- Turns the rocker's swing into the thrust of one push rod under a pallet truck's fork.
- Datum: the rocker shaft's axis.
- Shaft side: a flanged bush, 25 × 28 × 21.5, flange 35 wide and 1.5 thick on the outer face, with a rounded root.
- Rod side: a bush 20 × 23 × 20 for the clevis pin, 58 mm from the shaft. The clevis has a slot 20.6 wide.
- Inner face: a tube of 50.8 diameter meets it, its axis 4.5 mm from the shaft's.
- A plate stands 37 mm ahead of the shaft.
- Load: 30 kN at the pin, square to the crank, about once per pallet lifted.
- The cranks on the two sides must share one axis.
- 6,000 a year.

The clevis slot sets the thickness: 19.05 mm plate enters 20.6 mm with play, and the 20 mm bush stands slightly proud as the rubbing face. I cut the crank from S355 by laser.

Round the shaft the radius is 34 mm. That leaves 3 mm to the plate ahead, and a 4 mm land outside the tube for its weld. Bending there is 30 kN × 58 mm on a section pierced by a 28 mm bore, about 127 MPa.

The pin end has a radius of 19 mm, which leaves 7.5 mm round the 23 mm bore. This is the weak spot: I estimate a local peak near 350 MPa, at the yield of the plate, so it needs a proof load.

Both bores are finished after welding, in line with the other crank. A 1.5 mm chamfer on the outer face clears the root of the bush's flange.

The part in CadQuery (millimetres):

```python
"""Crank."""

from math import asin, cos, degrees, radians, sin
import cadquery as cq

PLATE_19 = 19.05
SHAFT_D = 25
CRANK = 58
PIN_D = 20
BUSH_WALL = 1.5


def polar(length, angle, start=(0, 0)):
    return start[0] + length * cos(radians(angle)), start[1] + length * sin(radians(angle))


SHAFT_BUSH_D, PIN_BUSH_D = SHAFT_D + 2 * BUSH_WALL, PIN_D + 2 * BUSH_WALL

lean = degrees(asin((34 - 19) / CRANK))  # of the straight sides, which touch both round ends
pin = (0, -CRANK)

crank = (
    cq.Workplane("XZ")
    .moveTo(*polar(34, -lean))
    .threePointArc((0, 34), polar(34, 180 + lean))
    .lineTo(*polar(19, 180 + lean, pin))
    .threePointArc((0, -CRANK - 19), polar(19, -lean, pin))
    .close()
    .extrude(PLATE_19 / 2, both=True)
)
crank = (
    crank.copyWorkplane(cq.Workplane("XZ", origin=(0, -PLATE_19 / 2, 0)))
    .pushPoints([(0, 0)])
    .hole(SHAFT_BUSH_D)
    .pushPoints([pin])
    .hole(PIN_BUSH_D)
)
crank = (
    crank.faces(">Y")
    .edges(cq.selectors.RadiusNthSelector(1))
    .chamfer(BUSH_WALL)  # clears the bend of the bush's flange
)

result = crank
```
